In a three-pole switch for 160 A, the knife blades of NH00 fuse links enter a fixed contact at each end, which leads the current on to a cable clamp; 120,000 contacts are needed a year. From the link's middle (y) and the switch's mounting face (z), the blade is 6 mm thick, ends at y = 39.25 and lies at z = 27 to 42 mm, guided by a 7.2 mm slot in a wall that ends at y = 30.3; a 1 mm steel spring lies on the floor at z = 2.5 and presses each side of the grip with about 60 N, a tapping screw stands at y = 63, and two M5 clamp screws at y = 77, x = ±8.75, where the contact rests at z = 19. The room is 31 mm wide, but only 27.8 mm up to y = 34.9, and ends at z = 44 mm, with ribs that end at y = 50.75, and each blade drags outward with at least 36 N (2 x 60 N x 0.3).

Jaws and tail are one piece of 2.5 mm copper, so no joint between them can heat up. It is stamped and bent in a progressive die, then silver plated to keep the contact resistance low.

The narrowest place is the 18.4 mm neck: 18.4 x 2.5 = 46 mm², or 3.5 A/mm². The two 12 mm jaws have 60 mm² together, and the 30 mm tail keeps 47 mm² beside the clamp holes.

The jaws start at y = 30.75, just behind the wall, and grip 8.5 mm of the blade. With the spring on they stand 4.8 mm apart. Warm copper relaxes, so the steel does most of the pressing. The mouth flares by 11 degrees to 7.8 mm, wider than the guiding slot, so a blade cannot land on its edge.

A blade on its way out would tip the contact about its screw and push the riser toward the jaws. Above the neck the riser is 30 mm wide and bears on the ribs, which stop it.

CAD program (CadQuery, mm):

```python
"""Contact, drawn with its spring on. The die forms the jaws further apart, nearly as wide as a blade."""

import cadquery as cq
from math import copysign, cos, radians, sin, tan

FIX_HOLE = 4.5  # clearance for 4 mm screws
FLOOR = 2.5
BLADE_Z = 27
JAW_Y, JAW_L, JAW_GAP, WAIST_Z, FLARE, FLARE_H, FOOT_BEND, SHIN = 30.75, 12, 4.8, BLADE_Z + 6.5, 11, 8.2, 100, 7
COPPER_T, COPPER_R, NECK_W, TAIL_W = 2.5, 2, 18.4, 30  # 46 mm2 or more all along
STEP_Y, SHOULDER_Z, TAIL_Z, FIX_Y, CLAMP_Y, TAIL_END = 52, 9, 19, 63, 77, 86
SPRING_T = 1
JAW_Z, WAIST_X = FLOOR + SPRING_T + COPPER_T / 2, (JAW_GAP + COPPER_T) / 2 - 0.1
FOOT_X = NECK_W / 2 + (COPPER_R + COPPER_T / 2) * tan(radians(FOOT_BEND / 2))
KNEE_X, KNEE_Z = FOOT_X + SHIN * cos(radians(FOOT_BEND)), JAW_Z + SHIN * sin(radians(FOOT_BEND))
JAW = [(FOOT_X, JAW_Z), (KNEE_X, KNEE_Z), (WAIST_X, WAIST_Z), (WAIST_X + FLARE_H * tan(radians(FLARE)), WAIST_Z + FLARE_H)]  # middle line of one jaw
STEP = [(JAW_Y + JAW_L, JAW_Z), (STEP_Y, JAW_Z), (STEP_Y, TAIL_Z + COPPER_T / 2), (TAIL_END, TAIL_Z + COPPER_T / 2)]
CLAMP_PITCH, CLAMP_HOLE = 17.5, 5.5  # two M5 screws at 2 Nm; a clamp opens 11 or more, for stranded conductors to 70 mm2


def strip(plan, line, thickness, radius):
    """Section of a sheet bent along its middle line."""
    points = [cq.Vector(x, y) for x, y in line]
    normals = [cq.Vector(a.y - b.y, b.x - a.x).normalized() for a, b in zip(points, points[1:])]

    # points of the middle line with their normals, three for each bend
    middle = [(points[0], normals[0])]
    for corner, n0, n1 in zip(points[1:-1], normals, normals[1:]):
        r = copysign(radius + thickness / 2, n0.cross(n1).z)
        n = (n0 + n1).normalized()
        centre = corner + n * (r / n.dot(n0))
        middle += [(centre - m * r, m) for m in (n0, n, n1)]
    middle.append((points[-1], normals[-1]))

    left = [(p + n * (thickness / 2)).toTuple()[:2] for p, n in middle]
    right = [(p - n * (thickness / 2)).toTuple()[:2] for p, n in reversed(middle)]

    plan = plan.moveTo(*left[0])
    for side in (left, right):
        if side is right:
            plan = plan.lineTo(*side[0])
        for i in range(1, len(side) - 1, 3):
            plan = plan.lineTo(*side[i]).threePointArc(side[i + 1], side[i + 2])
        plan = plan.lineTo(*side[-1])
    return plan.close()


def mirrored(half):
    return [(-x, y) for x, y in half[::-1]] + half


CLAMP_SCREWS = [(s * CLAMP_PITCH / 2, CLAMP_Y) for s in (-1, 1)]

step = strip(cq.Workplane("YZ"), STEP, COPPER_T, COPPER_R).extrude(TAIL_W / 2, both=True)
shoulders = (
    cq.Workplane("XY")
    .pushPoints([(s * (TAIL_W + NECK_W) / 2, (JAW_Y + FIX_Y) / 2) for s in (-1, 1)])
    .rect(TAIL_W, FIX_Y - JAW_Y)
    .extrude(SHOULDER_Z)
)
jaws = strip(cq.Workplane("XZ", origin=(0, JAW_Y, 0)), mirrored(JAW), COPPER_T, COPPER_R).extrude(-JAW_L)

contact = (
    step.cut(shoulders)
    .union(jaws)
    .copyWorkplane(cq.Workplane("XY", origin=(0, 0, TAIL_Z + COPPER_T)))
    .pushPoints([(0, FIX_Y)])
    .hole(FIX_HOLE, COPPER_T)
    .pushPoints(CLAMP_SCREWS)
    .hole(CLAMP_HOLE, COPPER_T)
)

result = contact
```
